The gas valve in the flank of an underwater robot needs a cover against mud and knocks. The valve seals by itself and lets gas off at 0.5 bar, so the cover must never hold that gas back. It goes on a neck with an M20 x 1 male thread 5 mm long and a 13 mm bore, which rises from a hexagonal flange 22 mm across flats. Wet fingers take it off for each leak test and gas fill. A thumb screw with a 15 mm head is drawn out past it, 24 mm from the neck's axis, so stay within 16 mm of that axis. Make 100 a year.

The cover carries no pressure, so what matters is grip and a free way out for the gas. It is turned from 6061, then fluted and drilled.

At 27 mm in diameter it reaches 13.5 mm from the axis, inside the 16 mm allowed. Twelve flutes 0.8 mm deep and a groove round the middle give wet fingers hold, and both rims are chamfered 0.8 mm.

The M20 x 1 thread takes the neck's full 5 mm. The bore goes on to 8.2 mm, which leaves 3.2 mm of room over the neck and a 2.8 mm end wall in the 11 mm length. Four 3 mm holes on a 5 mm radius pierce that wall right over the neck's bore, so the gas passes straight out. There is no gasket seat.

The part in OpenSCAD (millimetres):

```openscad
// Valve cap. Only shields the valve: what that lets off leaves by the holes in the cap's end.

$fn = 96;

VALVE_CAP_D = 27;
PORT_CAP_L = 11;
PORT_THREAD = 20;
PORT_PITCH = 1;
PORT_ENGAGED = 5;
FLUTES = 12;
FLUTE_D = 4.2;
FLUTE_DEPTH = 0.8;
PORT_BEVEL = 0.8;
VENTS = 4;
VENT_D = 3;
VENT_R = 5;
eps = 0.01;

// A blind hole is tapped to its depth, and drilled a little further.
thread_depth = PORT_ENGAGED + 1.5 * PORT_PITCH + 0.1;
drill_depth = thread_depth + 1.5 * PORT_PITCH + 0.1;

PORT_GROOVE_W = 1.5;
PORT_GROOVE_DEPTH = 1.2;


// A tube along Z.
module ring(outer, inner, z0, z1) {
    rotate_extrude()
        translate([inner / 2, z0])
            square([(outer - inner) / 2, z1 - z0]);
}

// A disc along Z with both rims chamfered.
module bevelled_disc(d, h, bevel) {
    rotate_extrude()
        polygon([
            [0, 0],
            [d / 2 - bevel, 0],
            [d / 2, bevel],
            [d / 2, h - bevel],
            [d / 2 - bevel, h],
            [0, h]
        ]);
}

module port_cap_hole() {
    translate([0, 0, -eps]) {
        cylinder(d = PORT_THREAD, h = thread_depth + eps);
        cylinder(d = PORT_THREAD - PORT_PITCH, h = drill_depth + eps);
    }
}

module vent_holes() {
    for (k = [0 : VENTS - 1])
        rotate([0, 0, 360 * k / VENTS])
            translate([VENT_R, 0, drill_depth - eps])
                cylinder(d = VENT_D, h = PORT_CAP_L - drill_depth + 2 * eps);
}

// A fluted screw cap for an M20 x 1 neck.
module port_cap(d) {
    difference() {
        bevelled_disc(d, PORT_CAP_L, PORT_BEVEL);
        ring(d + 1, d - 2 * PORT_GROOVE_DEPTH, (PORT_CAP_L - PORT_GROOVE_W) / 2, (PORT_CAP_L + PORT_GROOVE_W) / 2);
        for (k = [0 : FLUTES - 1])
            rotate([0, 0, 360 * k / FLUTES])
                translate([d / 2 + FLUTE_D / 2 - FLUTE_DEPTH, 0, -eps])
                    cylinder(d = FLUTE_D, h = PORT_CAP_L + 2 * eps);
        port_cap_hole();
    }
}


difference() {
    port_cap(VALVE_CAP_D);
    vent_holes();
}
```
